Each joint of a robot arm is locked by a sliding pin, 15,000 a year in all, that must catch a spoked wheel when power fails. Heights count from the housing face out of which it slides, from a Ø4 hole. A Ø3.6 spring with its foot 16.9 mm below the face lifts the pin by 2.5 mm; it is 6 mm long when the pin is down. A solenoid's Ø2 rod, 1 mm off the pin's axis, pushes the top down to 13.1 mm, and the solenoid's nose stops it at 15.6 mm. The spokes turn between 8.75 and 10.27 mm, their tips 2.5 mm short of the pin's axis; the pin must clear them when down and block them when up, and a wall stands 5.3 mm away on the other side. A spoke at full speed strikes with an estimated 760 N.

A plain pin can't do both jobs, since its top must stay above the spokes for the solenoid to reach it. So a slim neck always passes beside the spokes, and a collar moves in and out of their path.

Shank and neck are Ø3.9, which leaves 0.55 mm to the spoke tips. The Ø8.1 collar reaches 1.55 mm into their path. It is 3 mm thick: down, it lies 0.65 mm below the spokes; up, it covers their full thickness. The shank below it is 16 mm long, so at least 8.4 mm stay in the hole.

The blow lands 9.5 mm above the housing. 760 N × 9.5 mm on a Ø3.9 section gives about 1,240 MPa, so the pin is 42CrMo4 hardened to 48 HRC, which yields at about 1,440. That margin is thin and must be tested.

At 15,000 a year the pin is cold-headed from wire in two blows, without turning the collar out of 9 mm bar. Radii of 0.5 mm join collar and shank.

CAD program (FreeCAD, mm):

```python
"""Brake pin. z = 0 is the collar's underside, 5.1 mm above the housing face with the pin down and 7.6 mm with it up; +z points to the solenoid."""

import FreeCAD as App
import Part
from FreeCAD import Vector

PIN_WIRE = 3.9
PIN_TAIL = 16
PIN_COLLAR_D = 8.1
PIN_COLLAR = 3
PIN_NECK = 5


def circle_edge(shape, radius, z):
    """The circular edge of this radius about the z axis at height z."""
    for e in shape.Edges:
        if isinstance(e.Curve, Part.Circle) and abs(e.Curve.Radius - radius) < 1e-4:
            if e.Curve.Center.distanceToPoint(Vector(0, 0, z)) < 1e-4:
                return e
    raise ValueError("no circular edge of radius %g at z = %g" % (radius, z))


def make_brake_pin():
    r, collar, top = PIN_WIRE / 2, PIN_COLLAR_D / 2, PIN_COLLAR + PIN_NECK
    wire = Part.makeCylinder(r, PIN_TAIL + top, Vector(0, 0, -PIN_TAIL))
    pin = wire.fuse(Part.makeCylinder(collar, PIN_COLLAR)).removeSplitter()
    pin = pin.makeFillet(0.5, [circle_edge(pin, r, z) for z in (0, PIN_COLLAR)])
    pin = pin.makeChamfer(0.2, [circle_edge(pin, r, z) for z in (-PIN_TAIL, top)])
    return pin.makeChamfer(0.3, [circle_edge(pin, collar, z) for z in (0, PIN_COLLAR)])


result = make_brake_pin()
Part.show(result)
```
